- Job: insulate the copper coils of a 380 V motor from the steel of one stator slot.
- Slot: 50 mm long and open at both ends. Its sides start at radius 27 mm, 4.1 mm apart, and widen to a round bottom of 3.13 mm radius centred at radius 35.5 mm. A mouth 2 mm wide opens to the bore.
- Contents: 280 turns of 0.335 mm enamelled wire, drawn in through the mouth, then varnished. Copper bends sharply round the ends of the core.
- A separate closure later shuts the mouth and laps inside this part.
- 24 slots in each motor, 144,000 pieces a year.

Every tenth of a millimetre of insulation is taken from the copper. Polyester film 0.2 mm thick uses about 5 of the slot's 60 mm², and can be cut as a plain strip on a steel-rule die and formed hot to the round bottom. At 144,000 a year, a flat strip with one forming step keeps the work short.

The liner follows both sides and the bottom of the slot. Its edges stop 0.05 mm short of the shoulders beside the mouth and don't turn in under them, so the wire's way in stays open.

It is 56 mm long and stands 3 mm out of the core at each end. There the coils turn, and bare film keeps the wire off the steel's edge and lengthens the path along the surface.

The model, in CadQuery:

```python
"""Slot liner."""

from math import copysign, cos, pi, sin, tan
import cadquery as cq

CORE_L = 50
SLOTS = 24
TOOTH_W = 3
SLOT_IN = 27
SLOT_OUT = 35.5
FILM_T = 0.2
CUFF = 3
SLOT_HALF = pi / SLOTS


def slot_radius(centre):
    return centre * sin(SLOT_HALF) - TOOTH_W / 2


def slot_section(inset=0.0, start=SLOT_IN, centre=SLOT_OUT):
    """A slot along X between teeth of even width: square at start, round about centre."""
    r = slot_radius(centre) - inset
    neck = (start, r / cos(SLOT_HALF) - (centre - start) * tan(SLOT_HALF))
    flank = (centre - r * sin(SLOT_HALF), r * cos(SLOT_HALF))
    return (
        cq.Workplane("XY", origin=(0, 0, -CUFF))
        .moveTo(*flank)
        .lineTo(*neck)
        .lineTo(neck[0], -neck[1])
        .lineTo(flank[0], -flank[1])
        .threePointArc((centre + copysign(r, centre - start), 0), flank)
        .close()
    )


liner = (
    slot_section(start=SLOT_IN + 0.05)
    .extrude(CORE_L + 2 * CUFF)
    .cut(slot_section(FILM_T).extrude(CORE_L + 2 * CUFF))
)

result = liner
```
